The owner of a pool cleaner turns this piece by hand from below to choose where the steered axle's swing ends: at 2, 4 or 6°. Measured from its own upright axis and from the floor, the 10 mm axle lies at z 50 and, when square, 29.15 mm away, and pivots 153 mm to the side; the body offers a 16.4 mm bearing from z 23 to 44.5, with three seats 3.4 mm wide, 120° apart, floored at z 42, above a 28 mm finger well that opens at z 12. From above come an 11.4 mm post down to z 50, a rib at z 59 that ends the lift, and a 10.4 mm spring, 28 mm long as fitted, that gives 3 to 4 N; a wheel hitting a wall presses the axle on the piece with 150 N, under water, and 50,000 are needed a year.

The distance from this axis to the axle's flank sets the stops: 29.15 cos a − 153 sin a − 5. That gives 8.0 mm at 6°, 13.4 at 4° and 18.8 at 2°. A 16 mm hub is therefore the 6° stop by itself, and two vanes of different reach give the others.

The vanes are 3 mm thick and 11 mm high. The axle pushes along them, 2.5 mm above their middle, so 150 N makes 4.5 MPa on average and about 11 MPa at their upper edge, still well under the 40 MPa or so at which ASA yields. They drop 2.5 mm into the seats, and the 3 mm lift before the rib frees them to turn.

A 12 mm bore from the top takes the spring and slides on the post, which guides the dial from inside. Below, a wedge-shaped grip 7 mm high ends at z 13, inside the well, and its narrow end is the pointer. It is one injection moulding in ASA, parted under the vanes, so both halves draw straight.

The part in build123d (millimetres):

```python
"""Angle selector. A sprung dial, pushed up to be turned: its hub or one of its two vanes ends the rear axle's swing."""

import math
from build123d import *

DRAFT = 0.6
AXLE_X = 168
AXLE_D = 10
GROOVE_Y = 89
STEER = 6
SWINGS = (STEER, 4, 2)  # the selector's three settings
SELECTOR_Y = 64
SELECTOR_D = 16
SELECTOR_BORE = 12
SELECTOR_Z = (20, 56)
VANE_Z = (42, 53)
VANE_T = 3
GRIP_Z = 13
SPRING_Z = 22
PIVOT_Y = -GROOVE_Y
SELECTOR_X = AXLE_X - (SELECTOR_Y - PIVOT_Y) * math.tan(math.radians(STEER)) - (AXLE_D + SELECTOR_D) / 2 / math.cos(math.radians(STEER))
SETTING = 360 / len(SWINGS)  # turn from one to the next


def slope(length, draft=DRAFT):
    return abs(length) * math.tan(math.radians(draft))


class Post(BasePartObject):
    """A round boss or cored hole on the z axis: d across at z0, narrowing by its draft toward z1."""

    def __init__(self, d, z0, z1, draft=DRAFT, mode=Mode.ADD):
        base = Plane((0, 0, z0), x_dir=(1, 0, 0), z_dir=(0, 0, z1 - z0))
        r, length = d / 2, abs(z1 - z0)
        super().__init__(Solid.make_cone(r, r - slope(length, draft), length, base) if draft else Solid.make_cylinder(r, length, base), mode=mode)


class Pad(BasePartObject):
    """A rib, pad or pocket: the sketch at z0, narrowing by its draft toward z1."""

    def __init__(self, sketch, z0, z1, draft=DRAFT, mode=Mode.ADD):
        faces = [Pos(0, 0, z0) * (f if f.normal_at().Z * (z1 - z0) > 0 else -f) for f in sketch.faces()]
        way = Vector(0, 0, z1 - z0)
        super().__init__(Part([Solid.extrude_taper(f, way, draft) if draft else Solid.extrude(f, way) for f in faces]), mode=mode)


def slot(a, b, width):
    a, b = Vector(a), Vector(b)
    with BuildSketch() as shape:
        SlotCenterPoint((a + b) / 2, b, width)
    return shape.face()


def polygon(corners):
    """An outline through corners (x, y, radius)."""
    with BuildSketch() as shape:
        with BuildLine():
            Polyline(*[c[:2] for c in corners], close=True)
        make_face()
        for x, y, radius in corners:
            fillet(shape.vertices().sort_by_distance((x, y, 0))[0], radius)
    return shape.face()


def vane_reach(swing):
    """From the selector's axis to the rear axle at that angle."""
    turn = math.radians(swing)
    return (AXLE_X - SELECTOR_X) * math.cos(turn) - (SELECTOR_Y - PIVOT_Y) * math.sin(turn) - AXLE_D / 2


(foot, top), seat = SELECTOR_Z, VANE_Z[0]
with BuildPart() as dial:
    Post(SELECTOR_D, seat, foot)
    Post(SELECTOR_D, seat, top)
    chamfer(dial.edges().sort_by(Axis.Z)[0], 0.5)
    for k, swing in enumerate(SWINGS[1:], 1):
        Pad(Rot(0, 0, -SETTING * k) * slot((SELECTOR_BORE / 2, 0), (vane_reach(swing) - VANE_T / 2, 0), VANE_T), *VANE_Z)
    Pad(polygon([(-6.5, -1.8, 1), (7, -0.7, 0.5), (7, 0.7, 0.5), (-6.5, 1.8, 1)]), foot, GRIP_Z)  # grip and pointer
    Post(SELECTOR_BORE, top, SPRING_Z, mode=Mode.SUBTRACT)
    Post(SELECTOR_BORE + 1.2, top, top - 1, 40, mode=Mode.SUBTRACT)  # lead-in

result = dial.part
```
